The top of a tote carrier needs a flat load surface. Coordinates are from its centre: x across, y along, in mm.

- Frame: 1,200 × 1,260 overall, 50 wide tubes. Lengthwise tubes at x ±140, and between y ±325 also at x ±440; crosswise at y ±350 and ±605; side tubes at x ±575, only beyond y ±325.
- Between y ±325, leave the sides open beyond x ±500 for access from above.
- M5 nuts in the frame: (±140, ±150), (±440, ±150), (±520, ±343), (±520, ±612). Welding may shift them by half a millimetre.
- Sockets up to 24 in diameter must reach nuts below at (0, ±456).
- Stop buttons: M4 screws from above at (−536, −546) and (−488, −546), cable through a 20 mm grommet hole at (−395, −548); the same again half a turn round.
- Load: totes of 325 × 503, 100 kg each, three at a time. They stand on a 3 mm rubber mat, glued on top; its 14 mm holes sink the 2.75 mm high heads of the eight M5 screws at y ±150.
- One per vehicle, 30 a year.

The frame supports the surface at short intervals, so thin sheet is enough. In the middle bay the widest gap between the lengthwise tubes is 250 mm; in the end bays the crosswise tubes leave 205 mm. A 100 kg tote presses with 0.006 N/mm²; a simply supported strip of 2 mm steel then sees about 70 MPa.

The deck is one flat piece of DC01, laser cut to 1,188 × 1,248 mm. Its edge stays 6 mm inside the frame. Between the end bays it narrows to 980 mm, which leaves the sides open and still covers the outer lengthwise tubes.

Sixteen 6.6 mm holes take the M5 screws and absorb the welded frame's errors. Two 26 mm holes pass the sockets. The sheet is too thin for a good M4 thread, so four 5.4 mm holes take pressed-in nuts for the stop buttons. Two 20 mm holes take the cable grommets.

CAD program (CadQuery, mm):

```python
"""Deck."""

import cadquery as cq

SIDES = (-1, 1)
CLEAR = {3: 3.4, 4: 4.5, 5: 5.5, 6: 6.6, 8: 9, 10: 11, 12: 13}  # clearance holes
CLINCH_NUTS = {4: (5.4, 7.9), 5: (6.4, 8.7)}  # hole, body
WIDTH = 1200
TUBE = 50
INNER_POST_Y, OUTER_POST_Y = 350, 605
PORTAL_FACE = OUTER_POST_Y + TUBE / 2
STRINGERS_X = (140, 440)
STRINGER_SCREWS = 300
DECK_T, DECK_EDGE, DECK_WAIST = 2, 6, 980
DECK_SCREW_X, DECK_SCREW_OFFSET = 520, 7
DECK_CABLE_HOLE, JACK_ACCESS = (-395, -548), 26  # the second takes a socket for the jacking nuts
UNIT_Y = 350
JACK_Y = -106
STOP_BOX_AT = (-512, -568)
STOP_BOX_HOLES = ((-24, 22), (24, 22))


def grid(a, b):
    """The corners of a hole pattern a by b."""
    return [(s * a / 2, t * b / 2) for s in SIDES for t in SIDES]


def about(centre, points):
    return [(centre[0] + u, centre[1] + v) for u, v in points]


def diagonal(points):
    """The points, and the same half a turn round."""
    return [(s * x, s * y) for s in (1, -1) for x, y in points]


MAT_SCREWS = [p for x in STRINGERS_X for p in grid(2 * x, STRINGER_SCREWS)]
JACKS = [(0, t * (UNIT_Y - JACK_Y)) for t in SIDES]
DECK_SCREWS = MAT_SCREWS + [(s * DECK_SCREW_X, t * y) for s in SIDES for t in SIDES for y in (INNER_POST_Y - DECK_SCREW_OFFSET, OUTER_POST_Y + DECK_SCREW_OFFSET)]

x, y, waist, wing = WIDTH / 2 - DECK_EDGE, PORTAL_FACE - DECK_EDGE, DECK_WAIST / 2, INNER_POST_Y - TUBE / 2 + DECK_EDGE
half = [(x, -y), (x, -wing), (waist, -wing), (waist, wing), (x, wing), (x, y)]
deck = (
    cq.Workplane("XY")
    .polyline(half + [(-u, -v) for u, v in half])
    .close()
    .extrude(DECK_T)
    .edges("|Z")
    .fillet(6)
    .faces(">Z")
    .workplane(origin=(0, 0, 0))
    .pushPoints(DECK_SCREWS)
    .hole(CLEAR[6])  # wide, for M5 screws in a welded frame
    .pushPoints(JACKS)
    .hole(JACK_ACCESS)
    .pushPoints(diagonal(about(STOP_BOX_AT, STOP_BOX_HOLES)))
    .hole(CLINCH_NUTS[4][0])
    .pushPoints(diagonal([DECK_CABLE_HOLE]))
    .hole(20)
)

result = deck
```
